A toy quadcopter needs a guard at each corner, so that a flat wall met from any side touches the guard and not the blades. Beginners will hit things constantly. Families replace the guard themselves, after taking the propeller off.

Datum: this corner's rotor axis, x outboard, z from the floor, mm. The guard must cover at least 47° to either side of x and stay within radius 70, as the craft may be 300 wide and its rotors stand 80 from its middle lines. Blades sweep to radius 63.1; their lowest edge is at z 42 at radius 19 and z 48 at radius 59. The propeller's hub, 5.5 across, starts at z 34. The guard mounts on a neck 14.4 across, top z 33, on a drum 25 across, top z 30.5. The neck has two holes, 2.3 across, at (-1, ±4.75) and a 1.1 pilot at (5.4, 0) for a 1.4 x 4 screw with a head 2.7 across. Its weight counts directly against flight time. 400,000 a year.

Repeated knocks call for something that bends and comes back, so I mould it in polypropylene, with the parting along the middle of struts and rail.

A full hoop would weigh more and guard sides that walls can't reach. The rail spans 71° each way, with its outer edge at radius 69.7. That holds a flat wall 6.6 mm from the tips and leaves 4.5 mm between tip and rail. Three struts, 2.4 mm wide and 2.5 to 3.2 deep, run low under the blades and bend up near the rail, about 5 mm clear of them.

An open collar, bore 7.4 mm, surrounds the hub. Two pegs stop it turning and one screw holds it down. A heel under the middle strut stands on the drum at x 7.7 to 10.9, so a downward knock pries at the screw with only about a third of the force it would have without the heel. The rail yields at roughly 4 N, an estimate to be tested; a harder blow can still push it into the blade.

The model, in CadQuery:

```python
"""Guard."""

import math
import cadquery as cq

DRAFT = 1  # degrees
DRUM_TOP = 30.5
NECK_TOP = 33
GUARD_R, RAIL_WIDTH, STRUT_WIDTH, GUARD_HALF_ANGLE = 69.7, 2.1, 2.4, 71
STRUT = [(4, 34.6, 3.1), (16, 35.1, 3.1), (32, 35.9, 2.8), (47, 37.2, 2.5), (56, 39.7, 2.5), (63, 43.6, 3), (68, 46.1, 3.2), (72, 46.6, 3.2)]
GUARD_TILT, GUARD_PIVOT = 4, (0, 0, 34.5)  # the loop hangs lower at its middle than at its ends
COLLAR_R, COLLAR_BORE_R, COLLAR_GAP, COLLAR_WAIST, COLLAR_TOP, COLLAR_SLOPE = 7.9, 3.7, 6.4, 34.2, 37, 12
GUARD_SCREW_X, GUARD_SCREW_SEAT = 5.4, COLLAR_WAIST
HEEL_X, HEEL_LENGTH = 9.3, 3.2
PEGS, PEG_D = [(-1, 4.75), (-1, -4.75)], 2.2
SMALL_CLEAR = 1.6


def level(z):
    return cq.Workplane("XY", origin=(0, 0, z))


def post(d, tip, root, draft=DRAFT):
    """A drafted boss or core pin on the z axis, d across at its tip."""
    wide = d / 2 + abs(root - tip) * math.tan(math.radians(draft))
    cone = cq.Solid.makeCone(d / 2, wide, abs(root - tip), cq.Vector(0, 0, tip), cq.Vector(0, 0, root - tip))
    return cq.Workplane(obj=cone)


def rib(length, width, tip, root, draft=DRAFT):
    """A drafted rib or core blade, length x width at its tip."""
    grow = 2 * abs(root - tip) * math.tan(math.radians(draft))
    return (
        level(tip)
        .rect(length, width)
        .workplane(offset=root - tip)
        .rect(length + grow, width + grow)
        .loft(ruled=True)
    )


def puck(r, top, edge, draft, base):
    """A drum that stands on base and ends at top, above or below it, with a rounded edge there."""
    shape = post(2 * (r - abs(top - base) * math.tan(math.radians(draft))), top, base, draft)
    return shape.edges(">Z" if top > base else "<Z").fillet(edge)


def fan(r, start, end, inset, corner):
    """A sector between two struts' middle lines, drawn in from both, with rounded outer corners."""
    middle = math.radians((start + end) / 2)
    half = math.radians((end - start) / 2)
    reach = half - math.asin(inset / r)
    apex = inset / math.sin(half)
    first, mid, last = [(r * math.cos(middle + a), r * math.sin(middle + a)) for a in (-reach, 0, reach)]
    return (
        level(DRUM_TOP)
        .moveTo(apex * math.cos(middle), apex * math.sin(middle))
        .lineTo(*first)
        .threePointArc(mid, last)
        .close()
        .extrude(20)
        .edges("|Z")
        .filter(lambda e: math.hypot(e.Center().x, e.Center().y) > r / 2)
        .fillet(corner)
    )


plan = fan(GUARD_R, -GUARD_HALF_ANGLE, GUARD_HALF_ANGLE, -STRUT_WIDTH / 2, 4.5)
for start in (-GUARD_HALF_ANGLE, 0):
    plan = plan.cut(fan(GUARD_R - RAIL_WIDTH, start, start + GUARD_HALF_ANGLE, STRUT_WIDTH / 2, 2.4))
plan = plan.cut(level(DRUM_TOP).circle(COLLAR_R - 0.5).extrude(20))

top, under = [[(r, z + side * high / 2) for r, z, high in STRUT] for side in (1, -1)]
loop = (
    cq.Workplane("XZ")
    .spline(top)
    .lineTo(*under[-1])
    .spline(under[-2::-1], includeCurrent=True)
    .close()
    .revolve(200, (0, 0, 0), (0, 1, 0))
)

frame = (
    loop.rotate((0, 0, 0), (0, 0, 1), -100)
    .rotate(GUARD_PIVOT, (0, 1, GUARD_PIVOT[2]), GUARD_TILT)
    .intersect(plan)
)
frame = (
    frame.faces("%REVOLUTION")
    .edges()
    .filter(lambda e: math.hypot(e.Center().x, e.Center().y) > COLLAR_R)
    .fillet(0.7)
)

above = (
    level(COLLAR_TOP)
    .rect(40, 40)
    .extrude(20)
    .rotate((0, 0, COLLAR_TOP), (0, 1, COLLAR_TOP), COLLAR_SLOPE)
)
guard = (
    puck(COLLAR_R, COLLAR_TOP + 3, 0.1, 1, COLLAR_WAIST)
    .union(puck(COLLAR_R, NECK_TOP, 0.2, 3, COLLAR_WAIST))
    .cut(above)
    .cut(post(2 * COLLAR_BORE_R, NECK_TOP, COLLAR_TOP + 3))
    .cut(rib(2 * COLLAR_R - 2, COLLAR_GAP, NECK_TOP, COLLAR_TOP + 3).translate((-COLLAR_R, 0, 0)))
    .cut(post(2.9, GUARD_SCREW_SEAT, COLLAR_TOP + 1).translate((GUARD_SCREW_X, 0, 0)))
    .cut(rib(2.4, 2.4, GUARD_SCREW_SEAT, COLLAR_TOP + 1).translate((COLLAR_BORE_R, 0, 0)))
    .cut(level(GUARD_SCREW_SEAT).center(GUARD_SCREW_X, 0).circle(SMALL_CLEAR / 2).extrude(NECK_TOP - GUARD_SCREW_SEAT))
)
for x, y in PEGS:
    guard = guard.union(post(PEG_D - 0.15, NECK_TOP - 1.8, NECK_TOP, 2).translate((x, y, 0)))
guard = guard.union(frame)
guard = guard.union(rib(HEEL_LENGTH, 1.4, DRUM_TOP, COLLAR_WAIST).translate((HEEL_X, 0, 0)))

result = guard
```
